The sleeve of a robot's upper arm is open over the shoulder so that the arm can lift, and with the arm down this bares the shoulder drive. A hood should hide the drive's top and stay out of the sleeve's way.

Datum: the centre of the shoulder. The arm lifts about y; the torso is on the −x side, and z is up.
- The hood stays with a metal yoke that doesn't lift. The yoke's upper edge is at z = 24, from x = −47 to −38.5 and from y = −50 to 0, with an M3 thread at (−42.7, −32).
- The drive and its ring turn beneath, within 36.5 mm of the y axis.
- The sleeve passes over, no nearer than 47 mm to that axis at y = 0 and 42 mm at y = ±40, and lifts by up to 95°. With the arm down it is open between y = −53 and 53, from 30° above the horizontal on the outer side, over the top and down the torso side.
- Cover the top from z = 24 on the torso side to 50° above the horizontal on the outer side, and at least 80 mm along y.
- Painted, for indoor use. 400 a year, the same for both shoulders.

The hood lives between a turning ring at 36.5 mm radius and a sleeve at 47 mm. I make it a piece of a barrel round the lifting axis, so both gaps stay the same as the arm moves.

The shell is 2 mm thick and 86 mm long. Its outside is 44 mm in radius at the middle, 3 mm under the sleeve, and falls to 40 mm at the ends. There its inside is still 1.5 mm clear of the ring.

A lug, 36 mm long and 4 mm thick, sits on the yoke's edge and takes one M3 × 10 screw. A 10 N push on the crown, 38.5 mm from the yoke's edge, bends it with 385 N mm. A lug of 10 × 2 mm, with its 6.7 mm³ section, would see 58 MPa, where sintered PA12 bears about 48 MPa. At 4 mm thick, even if only 10 mm of the length carries the push, it sees 14 MPa. The 2 mm shell above the lug is then the weaker place: 33 mm from the push, with 20 mm of its length at work, it sees about 25 MPa. At 400 a year so small a hood does not repay a mould, so I sinter it in PA12, then sand and paint it.

One screw makes it quick to remove, but only the clamped lug keeps the hood from turning if someone pushes it.

The model, in OpenSCAD:

```openscad
// Shoulder cap. The dark hood on the yoke, which slides under the sleeve as the arm lifts.

$fn = 96;

eps = 0.01;
clear_3 = 3.4;  // clearance hole for an M3 screw

cap_lug = [-38, -2];  // its reach along the yoke's edge, as far as the barrel covers its root
cap_lug_t = 4;        // and its thickness
post = [-42.7, -32];
top = 24;

half_length = 43;
bend_at = 26;  // where the hood starts to taper towards its ends
taper = atan(4 / (half_length - bend_at));

function polar(r, angle) = [r * cos(angle), r * sin(angle)];

// The upper half of a wall's line: a rounded bend, then the taper to the end.
function half_wall(d_end, d_mid, radius, steps = 12) = [
    for (i = [0 : steps])
        [d_mid / 2 - radius, bend_at - radius * tan(taper / 2)] + polar(radius, taper * i / steps),
    [d_end / 2, half_length]
];

function reversed(points) = [for (i = [len(points) - 1 : -1 : 0]) points[i]];
function mirrored(points) = [for (p = points) [p[0], -p[1]]];

module hood() {
    outer = half_wall(80, 88, 30);
    inner = half_wall(76, 84, 28);
    rotate([90, 0, 0])
        rotate_extrude($fn = 240)
            polygon(concat(reversed(mirrored(outer)), outer, reversed(inner), mirrored(inner)));
}

module sector() {
    rotate([90, 0, 0])
        linear_extrude(height = 2 * half_length + 2, center = true)
            polygon([[-60, top], [0, top], polar(80, 31), [0, 80], [-60, 80]]);
}

module lug() {
    x0 = post[0] - 4;
    translate([x0, cap_lug[0], top])
        cube([-30 - x0, cap_lug[1] - cap_lug[0], cap_lug_t]);
}

difference() {
    union() {
        intersection() {
            hood();
            sector();
        }
        lug();
    }
    translate([post[0], post[1], top - eps])
        cylinder(d = clear_3, h = cap_lug_t + 2 * eps);
}
```
